In a toy vehicle whose body stretches at every step, two parallel rods carry the crank's thrust into the front frame; 60,000 are needed a year. Measure along the rod from its fixing pin. That pin is upright, 4.95 mm across, and joins the rod to a frame whose face lies 4.1 mm under the rod's axis. Behind it, a block with a 4.9 mm round hole, from -28.1 to -35.9 mm, steadies the tail. Ahead, the crank's eye begins at 23.8 mm. It is pushed on from the side. Its lips are 2 mm thick with a level slot 1.82 mm high, and behind them is a pocket 3.4 mm long and 4.66 mm high. If the drive is held at mid-stroke, the eye's shaft, at 32.8 mm, loads each rod with 6.3 N along it and 3 N upright.

The tail must fit a 4.9 mm round hole, so I start from the kit's cross axle, 4.7 mm across with 1.8 mm arms. It lies in the parting face of its mould on two of its arms. Acetal is tough and slides easily into the eye.

At the origin a boss 7.4 mm across and 7.8 mm high takes the pin, with a counterbore at each end for collar and barb. The rod runs back 35.9 mm, flush with the block's far face, and forward to 29.2 mm, inside the eye.

For the eye, the upright arms are cut away over 2.1 mm just behind the tip. The level arm that is left, 1.8 mm thick, slips into the slot, and the full cross behind the lips carries the pull. The upright 3 N bends the rod most beside the boss: 3 x 29 / 6.7 mm³ = 13 MPa, low for acetal. The 3.3 mm head fills the pocket with 0.1 mm of play.

The part in FreeCAD (millimetres):

```python
"""Push rod. A cross axle with a boss on its origin, which is pinned to the frame. Its tail lies in a connector block, and the rod eye hooks into the notches at its tip.
Here the rod runs along z, its tip toward +z, and the pin along x, which is upright in the vehicle."""

import FreeCAD as App
import Part
from FreeCAD import Vector
from math import radians, sqrt, tan

U = 8  # hole grid
THICK = 7.8  # an element along its holes
WIDE = 7.4  # a beam across its holes
HOLE = 4.89  # pin hole: its mean size, since it has draft
CBORE, CBORE_DEEP = 6.2, 0.8
AXLE, AXLE_ARM = 4.7, 1.8  # cross axle
DRAFT = 0.6
WHEELBASE = 15 * U
AXLE_A, AXLE_B = -WHEELBASE / 2, WHEELBASE / 2
FRAME_X = 2 * U
FRONT_A = AXLE_A + 4 * U
GEAR_LEVEL, PUSH_LEVEL = 3, 2
CRANK_X = AXLE_B
THROW, CON_ROD = 2 * U, 7 * U
OFFSET = (GEAR_LEVEL - PUSH_LEVEL) * U
EYE_X = CRANK_X - sqrt((CON_ROD - THROW) ** 2 - OFFSET**2)
PUSH_X, EYE_LONG, EYE_SOCKET, EYE_LIP = FRONT_A + FRAME_X, 9, 5.4, 2


def turned(*points):
    """A solid of revolution about z, from (r, z) corners."""
    corners = [Vector(r, 0, z) for r, z in points]
    profile = Part.Face(Part.makePolygon(corners + corners[:1]))
    return profile.revolve(Vector(0, 0, 0), Vector(0, 0, 1), 360)


def both_ways(*points):
    """The (r, z) corners of the upper half, and their mirror image."""
    return [*points, *[(r, -z) for r, z in reversed(points) if z]]


def pin_hole(long=THICK):
    """The kit's pin hole, narrowest where its two cores meet, with a counterbore at each end."""
    floor = long / 2 - CBORE_DEEP
    spread = floor / 2 * tan(radians(DRAFT))
    return turned(*both_ways((HOLE / 2 - spread, 0), (HOLE / 2 + spread, floor), (CBORE / 2, floor), (CBORE / 2 + 0.03, long / 2 + 1), (0, long / 2 + 1)))


def cross(across, arm, long):
    """Two crossed bars from z = 0 to long."""
    bar_x = Part.makeBox(across, arm, long, Vector(-across / 2, -arm / 2, 0))
    bar_y = Part.makeBox(arm, across, long, Vector(-arm / 2, -across / 2, 0))
    return bar_x.fuse(bar_y).removeSplitter()


def axle(long):
    """A cross axle from z = 0 to long, its ends chamfered."""
    r = AXLE / 2
    blank = turned((0, 0), (r - 0.6, 0), (r, 0.6), (r, long - 0.6), (r - 0.6, long), (0, long))
    # the seam of the round blank lies between the arms
    blank = blank.rotated(Vector(0, 0, 0), Vector(0, 0, 1), 45)
    return cross(AXLE + 1, AXLE_ARM, long).common(blank)


tail, mouth = 2 * FRAME_X + THICK / 2, EYE_X - EYE_LONG - PUSH_X
rod = axle(tail + mouth + EYE_SOCKET - 0.05).translated(Vector(0, 0, -tail))

along_x = App.Placement(Vector(0, 0, 0), App.Rotation(Vector(0, 1, 0), 90)).toMatrix()
boss = turned(*both_ways((WIDE / 2, 0), (WIDE / 2 - 0.04, THICK / 2), (0, THICK / 2)))
rod = rod.fuse(boss.transformed(along_x)).removeSplitter()
rod = rod.cut(pin_hole().transformed(along_x))

for x in (-AXLE_ARM / 2 - 1, AXLE_ARM / 2 + 1):
    rod = rod.cut(Part.makeBox(2, AXLE, EYE_LIP + 0.1, Vector(x - 1, -AXLE / 2, mouth - 0.05)))

result = rod.removeSplitter()
Part.show(result)
```
